This frame encloses two circuit boards between a motor's rear cap and a cooling cover. z starts at the rear cap; x and y start at the shaft's axis.

1. Rear cap and cover are 42 mm square with 4 mm cut corners. The cover's rim lies at z 16.5 and is 39.4 mm wide inside; the housing must centre it.
2. Boards are 37 mm square. The upper one's top is at z 17.9.
3. A port on that board opens toward +x at y −3.3. Below it the cover has a notch 8.6 mm wide, open to the rim, which must be closed.
4. Plug headers overhang the board's −y edge by 2.4 mm, along x ±12.7, where the cover has no wall, and need backing when plugs are pushed in.
5. Two cover screws clamp the housing with about 400 N each.
6. The cap reaches about 100 °C, and little of that heat should reach the cover.
7. The mould has no slides. 10,000 a year.

Requirement 6 picks the material: PBT-GF30 conducts poorly and stays stiff at 100 °C. The piece is a plain open frame, moulded with 0.5° of draft and parted at the rim.

The wall is 2.25 mm, which leaves 0.25 mm round the boards at the rim. Its section of about 330 mm² carries the 800 N clamp at 2.4 MPa.

On the rim stand four lips, 24 mm long, 0.8 mm thick and 1 mm high. Three of them centre the cover with 0.15 mm to spare; at −y it has no wall to meet, and the fourth lip merges into a tongue. At +x a tongue 8.1 mm wide fills the foot of the port's notch and, with 0.25 mm to spare, stops the cover from shifting toward +y. Along −y a second tongue, 25.3 mm long, stands under the overhanging headers. Both are 1.15 mm high and end 0.25 mm below the board's top, so they never lift the port or the headers, and a pushed header finds support after a slight give. All of it rises from the rim, so the mould opens in one straight pull.

CAD program (build123d, mm):

```python
"""Housing."""

from build123d import *

FRAME = 42  # NEMA 17
CORNER = 4
EDGE = 0.3  # lead-in chamfers
HOUSING_L, HOUSING_CORNER_R, DRAFT_MOULD = 16.5, 2, 0.5
HOUSING_IN, HOUSING_IN_CORNER = 37.5, 1.9
LIP_T, LIP_L, LIP_H = 0.8, 24, 1
BOARD_PROUD = 1.4  # the power board's top beyond the housing's rim
USB_Y = -3.3
USB_NOTCH_W = 8.6
TONGUE_BACK, TONGUE_PLAY = 0.1, 0.25  # the notch is open to the rim and shut by a tongue of the housing
WHITE_GAP = 0.3
WHITE_PITCH = 2.5
WHITE_END = 2.4
WHITE_SIDE_X = (2 + 3) * WHITE_PITCH / 2 + WHITE_END + WHITE_GAP
WHITE_SPAN = 2 * WHITE_SIDE_X + 2 * WHITE_PITCH + WHITE_END
ON_BASE = (Align.CENTER, Align.CENTER, Align.MIN)


def square(size, corner, radius=0, z=0):
    """The frame's outline: a square with cut corners."""
    with BuildSketch(Plane.XY.offset(z)) as outline:
        Rectangle(size, size)
        chamfer(outline.vertices(), corner)
        if radius:
            fillet(outline.vertices(), radius)
    return outline.sketch


def housing_room():
    with BuildPart() as room:
        extrude(square(HOUSING_IN, HOUSING_IN_CORNER, z=HOUSING_L), amount=-HOUSING_L, taper=DRAFT_MOULD)
    return room.part


with BuildPart() as housing:
    extrude(square(FRAME, CORNER, HOUSING_CORNER_R, HOUSING_L), amount=-HOUSING_L, taper=DRAFT_MOULD)
    add(housing_room(), mode=Mode.SUBTRACT)
    with Locations((0, 0, HOUSING_L)):
        with PolarLocations((HOUSING_IN + LIP_T) / 2, 4):
            Box(LIP_T, LIP_L, LIP_H, align=ON_BASE)  # centres the cover
        chamfer(housing.edges().group_by(Axis.Z)[-1].group_by(SortBy.LENGTH)[-1].sort_by_distance((0, 0, HOUSING_L))[-4:], EDGE)
        with Locations(((HOUSING_IN + FRAME) / 4 - TONGUE_BACK / 2, USB_Y)):
            Box((FRAME - HOUSING_IN) / 2 - TONGUE_BACK, USB_NOTCH_W - 2 * TONGUE_PLAY, BOARD_PROUD - TONGUE_PLAY, align=ON_BASE)  # keys it, and shuts its notch under the port
        with Locations((0, -(HOUSING_IN + FRAME) / 4)):
            Box(WHITE_SPAN, (FRAME - HOUSING_IN) / 2, BOARD_PROUD - TONGUE_PLAY, align=ON_BASE)  # backs the white headers when a plug is pushed in

result = housing.part
```
